- Body of a small talking figure that sits on a shelf's edge, with two arms propped behind it; 400 a year.
- Datum: middle of the seat; x left, y back, z up.
- Head: its 2 mm floor rests at z 41 on the axis and is glued there, with an opening of 16.4 × 15.4, corners cut by 4. It presses down with up to 100 N. A wire plug, 6.8 × 3.2, must drop from head to body.
- Legs: each hangs by a closed eye, 5 wide, bore 4.4 × 4.8, at x ±12.2, y −33.2, z 4.4. It can lift with 101 N.
- Bottom plate: radius 23.4, flat at y −21.5, 2.4 thick. Screws 2 × 6 at (0, −17) and (±17.2, 8.5); its pads reach z 3.6.
- Battery inside: 20 × 9 × 31.5, standing at y −5.5 from z 2.4; its top 4.5 is only 18.5 × 3.6.
- Charging socket: mouth at y 20, z 8.8; plug grips up to 12.35 × 6.5.
- Hands stay within x ±57 and y 40.

The leg eyes are closed, so a bar must either be fitted as a pin or be printed through them. I print the torso in PLA, upright on seat and hands, with both legs already linked.

Each hip is a fork 8.4 mm wide with a 3.4 mm bar in one piece with its cheeks. At 101 N the bar sees 101 × 8.4 / 8 / 3.86 = 27 MPa along its strands, against about 45.

The body is a cone, 53 mm across at the seat and 24.4 at the neck, with a flat chest and a 2.1 mm wall. Above z 34 the hollow closes to the neck at about 48° from upright, which prints without support. Three 5 mm bosses, tied to the wall, take the plate's screws; they do need support.

A spigot of 16 × 15 mm, 1.8 high, keeps the head square, and its 11 mm bore passes the plug. The window at the back is 13.2 × 7.6 mm, which leaves 0.4 mm at each side of the largest grip.

CAD program (CadQuery, mm):

```python
"""Torso."""

import math
import cadquery as cq

SIDES = (1, -1)
FIT = 0.2  # a side, where one piece locates in another
SLIDE = 0.3  # a side, where one piece moves in another
LEAD_IN = 0.4
SCREW_L = 6
PILOT_D = 1.6
PILOT_DEPTH = 5.4
BOSS_D = 5
SINK_DEPTH = 2
UNDER_HEAD = 1.6
PAD_H = SINK_DEPTH + UNDER_HEAD
PCB_T = 1.2
LEG_R, LEG_AXIS, LEG_BACK = 6.8, -0.4, 4
BAR_D, BAR_ROOT = 3.4, 0.4  # the cross bar is one piece with both cheeks, and spreads where it meets them
EYE_RISE = 0.4  # the bore is this much taller than wide, which gives the bridged bar and the roof room to sag
FORK_W, FORK_TIP, FORK_UNDERCUT = 8.4, 3.3, 2.6
HIP_X, HIP_Y, HIP_THROAT, HIP_ROOT, HIP_END_R = 12.2, -33.2, 6.6, 20, 3.2
HIP_Z = LEG_BACK + EYE_RISE
TORSO_R, TORSO_TOP_R, TORSO_H = 26.5, 12.2, 41
CHEST_FOOT, CHEST_TOP = 24.6, 10.4  # the flat chest, from the axis
TAPER = (TORSO_R - TORSO_TOP_R) / TORSO_H
TORSO_WALL = 2.1  # measured level
VAULT_FROM, VAULT_TO = 34, 40.4  # the hollow closes to the neck at a slope that prints freely
NECK_W, NECK_D, NECK_CORNER, NECK_H, NECK_BORE = 16, 15, 4, 1.8, 11  # keyed spigot
SHOULDER, CUFF = (18.2, 1.3, 21.3, 6.4), (26.8, 19, 4.5, 6)
ARM_R = (4.3, 5)
SHOULDER_BLEND, HIP_BLEND = 0.6, 1.2
PALM_AT, PALM_SIZE, PALM_TURN = (35, 21.5, 1), (9, 6.2, 4.4), 18
FINGERS = [
    ((31, 17.6, 1, 3.4), (43.8, 12.2, 0.8, 2)),
    ((37, 20, 0.8, 3.3), (47.8, 21.2, 0.8, 2.3)),
    ((37, 23, 0.8, 3.4), (46.6, 27.2, 0.8, 2.3)),
    ((35, 25, 0.8, 3.2), (43.4, 31.4, 0.8, 2.2)),
]
BASE_T = 2.4
BASE_R, BASE_FLAT = (round(r - TORSO_WALL - TAPER * BASE_T, 1) for r in (TORSO_R, CHEST_FOOT))
BASE_SCREWS = [(0, -17), (17.2, 8.5), (-17.2, 8.5)]
CHARGER_Z = 6
PORT_H = 3.26
PORT_Z = CHARGER_Z + PCB_T + PORT_H / 2
PORT_WINDOW, PORT_CORNER = (13.2, 7.6), 0.6  # clears the largest USB Type-C grip, 12.35 x 6.5, even with square corners


def pilot(depth=PILOT_DEPTH):
    """The hole for a thread-forming screw, with its lead-in; the mouth lies on z = 0 and the hole runs up."""
    r = PILOT_D / 2
    return (
        cq.Workplane("XZ")
        .polyline([(0, 0), (r + SLIDE, 0), (r, SLIDE), (r, depth), (0, depth)])
        .close()
        .revolve(360, (0, 0), (0, 1))
    )


def limb(a, b):
    """A tapered rod with round ends, from one ball to another."""
    way = cq.Vector(*b[:3]) - cq.Vector(*a[:3])
    length = way.Length
    lean = math.asin((a[3] - b[3]) / length)

    def on_ball(at, r, angle):
        return (at + r * math.cos(angle), r * math.sin(angle))

    touch = lean - math.pi / 2
    return (
        cq.Workplane(cq.Plane(origin=a[:3], xDir=way, normal=way.cross(cq.Vector(0, 0, 1))))
        .moveTo(-a[3], 0)
        .threePointArc(on_ball(0, a[3], (touch - math.pi) / 2), on_ball(0, a[3], touch))
        .lineTo(*on_ball(length, b[3], touch))
        .threePointArc(on_ball(length, b[3], touch / 2), (length + b[3], 0))
        .close()
        .revolve(360, (0, 0), (1, 0))
    )


def barrel(start, end, end_r):
    """The round body of a hip, flat underneath, with a radius at its end."""
    body = (
        cq.Workplane(origin=(0, 0, LEG_AXIS))
        .moveTo(0, -start)
        .lineTo(LEG_R, -start)
        .lineTo(LEG_R, end_r - end)
        .tangentArcPoint((LEG_R - end_r, -end), relative=False)
        .lineTo(0, -end)
        .close()
        .revolve(360, (0, 0), (0, 1))
    )
    below = cq.Workplane(origin=(0, 0, -LEG_BACK)).rect(4 * LEG_R, 4 * HIP_ROOT).extrude(-2 * LEG_R)
    return body.cut(below)


def fork(throat, undercut, bar_z=0):
    """What is cut away for a fork: the notch and the relief under the cheeks. The cross bar stays, along x at bar_z."""
    cheek, bar = FORK_W / 2, BAR_D / 2
    notch = (
        cq.Workplane(origin=(0, throat - FORK_W, 0))
        .slot2D(2 * FORK_W, FORK_W, 90)
        .extrude(2 * LEG_R, both=True)
    )
    relief = (
        cq.Workplane("YZ")
        .polyline([
            (-FORK_TIP - 1, undercut - LEG_BACK + 1),
            (-FORK_TIP - 1, -LEG_BACK - 1),
            (undercut - FORK_TIP + 1, -LEG_BACK - 1),
        ])
        .close()
        .extrude(2 * LEG_R, both=True)
    )
    cross_bar = (
        cq.Workplane(origin=(0, 0, bar_z))
        .polyline([
            (-cheek - BAR_ROOT, 0),
            (cheek + BAR_ROOT, 0),
            (cheek + BAR_ROOT, bar + 2 * BAR_ROOT),
            (cheek - BAR_ROOT, bar),
            (BAR_ROOT - cheek, bar),
            (-cheek - BAR_ROOT, bar + 2 * BAR_ROOT),
        ])
        .close()
        .revolve(360, (0, 0), (1, 0))
    )
    return notch.union(relief).cut(cross_bar)


def before_chest(y, z):
    """All that lies in front of a plane with the slope of the flat chest, through y and z."""
    slope = cq.Plane(origin=(0, y, z), xDir=(1, 0, 0), normal=(0, -TORSO_H, CHEST_FOOT - CHEST_TOP))
    return cq.Workplane(slope).rect(4 * TORSO_R, 4 * TORSO_R).extrude(2 * TORSO_R)


hips = [(s * HIP_X, HIP_Y, LEG_BACK) for s in SIDES]

# arm
arm = limb((*SHOULDER[:3], ARM_R[0]), (*CUFF[:3], ARM_R[1]))
arm = arm.union(cq.Workplane(origin=CUFF[:3]).sphere(CUFF[3]))
sections = []
for turn in (-75, -50, -25, 0, 25, 50, 75):
    along, girth = math.sin(math.radians(turn)), math.cos(math.radians(turn))
    section = cq.Workplane("YZ", origin=(PALM_SIZE[0] * along, 0, 0)).ellipse(PALM_SIZE[1] * girth, PALM_SIZE[2] * girth)
    sections.append(section.val())
palm = cq.Workplane(obj=cq.Solid.makeLoft(sections))
arm = arm.union(palm.rotate((0, 0, 0), (0, 0, 1), PALM_TURN).translate(PALM_AT))
for knuckle, tip in FINGERS:
    arm = arm.union(limb(knuckle, tip))
arm = arm.cut(cq.Workplane().rect(8 * TORSO_R, 8 * TORSO_R).extrude(-TORSO_R))

# hollow
hollow = (
    cq.Workplane("XZ")
    .polyline([
        (0, BASE_T),
        (BASE_R, BASE_T),
        (TORSO_R - TORSO_WALL - TAPER * VAULT_FROM, VAULT_FROM),
        (NECK_BORE / 2, VAULT_TO),
        (NECK_BORE / 2, TORSO_H + NECK_H),
        (0, TORSO_H + NECK_H),
    ])
    .close()
    .revolve(360, (0, 0), (0, 1))
    .cut(before_chest(-BASE_FLAT, BASE_T))
)
for x, y in BASE_SCREWS:  # the screw bosses stay, each tied to the wall
    boss = (
        cq.Workplane(origin=(1.3 * x, 1.3 * y, PAD_H))
        .slot2D(0.6 * math.hypot(x, y) + BOSS_D, BOSS_D, math.degrees(math.atan2(y, x)))
        .extrude(2 * SCREW_L)
    )
    hollow = hollow.cut(boss)
base = (
    cq.Workplane()
    .circle(BASE_R)
    .extrude(BASE_T)
    .cut(cq.Workplane(origin=(0, -BASE_FLAT - BASE_R / 2, 0)).rect(2 * BASE_R, BASE_R).extrude(BASE_T))
)
hollow = hollow.union(base)

# torso
torso = (
    cq.Workplane(obj=cq.Solid.makeCone(TORSO_R, TORSO_TOP_R, TORSO_H))
    .cut(before_chest(-CHEST_FOOT, 0))
    .union(cq.Workplane().pushPoints([(s * SHOULDER[0], *SHOULDER[1:3]) for s in SIDES]).sphere(SHOULDER[3]))
)
torso = (
    torso.edges()
    .filter(lambda e: e.geomType() == "BSPLINE" and abs(e.Center().x) > HIP_X)
    .fillet(SHOULDER_BLEND)
)
for hip in hips:
    torso = torso.union(barrel(-HIP_ROOT, FORK_TIP, HIP_END_R).translate(hip))
# the roots of the hips, and the sides of the chest that run into them
torso = (
    torso.edges()
    .filter(
        lambda e: e.geomType() not in ("LINE", "CIRCLE")
        and e.Center().z > FIT
        and e.Center().y < -CHEST_TOP
    )
    .fillet(HIP_BLEND)
)
for hip in hips:
    torso = torso.cut(fork(HIP_THROAT, FORK_UNDERCUT, HIP_Z - LEG_BACK).translate(hip))
torso = torso.union(arm).union(arm.mirror("YZ"))

neck = (
    cq.Workplane(origin=(0, 0, TORSO_H))
    .rect(NECK_W, NECK_D)
    .extrude(NECK_H)
    .edges("|Z")
    .chamfer(NECK_CORNER)
    .faces(">Z")
    .edges()
    .chamfer(LEAD_IN)
)
torso = torso.union(neck).cut(hollow)

# leads the power lead's plug into the neck
mouth = cq.Solid.makeCone(
    NECK_BORE / 2, NECK_BORE / 2 + 2 * SLIDE, 2 * SLIDE, pnt=cq.Vector(0, 0, TORSO_H + NECK_H - 2 * SLIDE)
)
torso = torso.cut(cq.Workplane(obj=mouth))
for x, y in BASE_SCREWS:
    torso = torso.cut(pilot().translate((x, y, PAD_H)))
port = (
    cq.Workplane("XZ", origin=(0, TORSO_R, PORT_Z))
    .rect(*PORT_WINDOW)
    .extrude(TORSO_R / 2)
    .edges("|Y")
    .chamfer(PORT_CORNER)
)
torso = torso.cut(port)

result = torso
```
